This insulation closes the top of a round furnace wall, under a steel deck, and keeps the deck from the heat. Four equal pieces make the ring.

From the furnace's axis and the cold top of the brick wall:
- It lies on brickwork that reaches from 570 to 884 mm radius. Hot, the bricks rise by 5 mm.
- The deck's underside is 58 mm above the cold bricks and must not be pushed up.
- A steel retort passes through the middle. Its radius is 558 mm cold and 5 mm more when hot.
- Outside stands other insulation, from 886 mm radius.
- Temperature below: up to 650 °C. It carries nothing but itself.
- 100 pieces a year.

Ceramic fibre board takes the heat, weighs little and can be routed to shape from flat stock.

Two movements set its sizes. The brickwork rises 5 mm under a deck that is 58 mm above it, so a 50 mm board keeps 3 mm free when hot. The retort swells by 5 mm, so the inner edge lies at 565 mm radius, 7 mm off the cold steel, and 2 mm remain. With less than 5 mm the retort would crush the edge.

The outer edge ends with the bricks at 884 mm. Each piece is a quarter, less 1 mm at each end for the joint. It comes out of a board about 1250 × 485 mm, whereas a whole ring would need one 1768 mm square and waste its middle.

The model, in build123d:

```python
"""Roof board."""

from build123d import *

T8 = 7.94
MORTAR = 2
BACKING_R = 884
BOARD_T = 50
RETORT_ROOM = 7
RETORT_BORE = 1100
RETORT_D = RETORT_BORE + 2 * T8
X = Vector(1, 0, 0)


def radial(azimuth):
    return X.rotate(Axis.Z, azimuth)


inner = RETORT_D / 2 + RETORT_ROOM
outer = BACKING_R
height = BOARD_T
angle = 90
flat = False

with BuildPart() as part:
    with BuildSketch():
        Circle(outer)
        if flat:
            with Locations((inner, 0)):
                Rectangle(3 * outer, 3 * outer, align=(Align.MAX, Align.CENTER), mode=Mode.SUBTRACT)
        elif inner:
            Circle(inner, mode=Mode.SUBTRACT)
    extrude(amount=height)
    for side in (-1, 1):
        inward = radial(side * (angle / 2 - 90))
        split(bisect_by=Plane(origin=inward * MORTAR / 2, z_dir=inward))

result = part.part
```
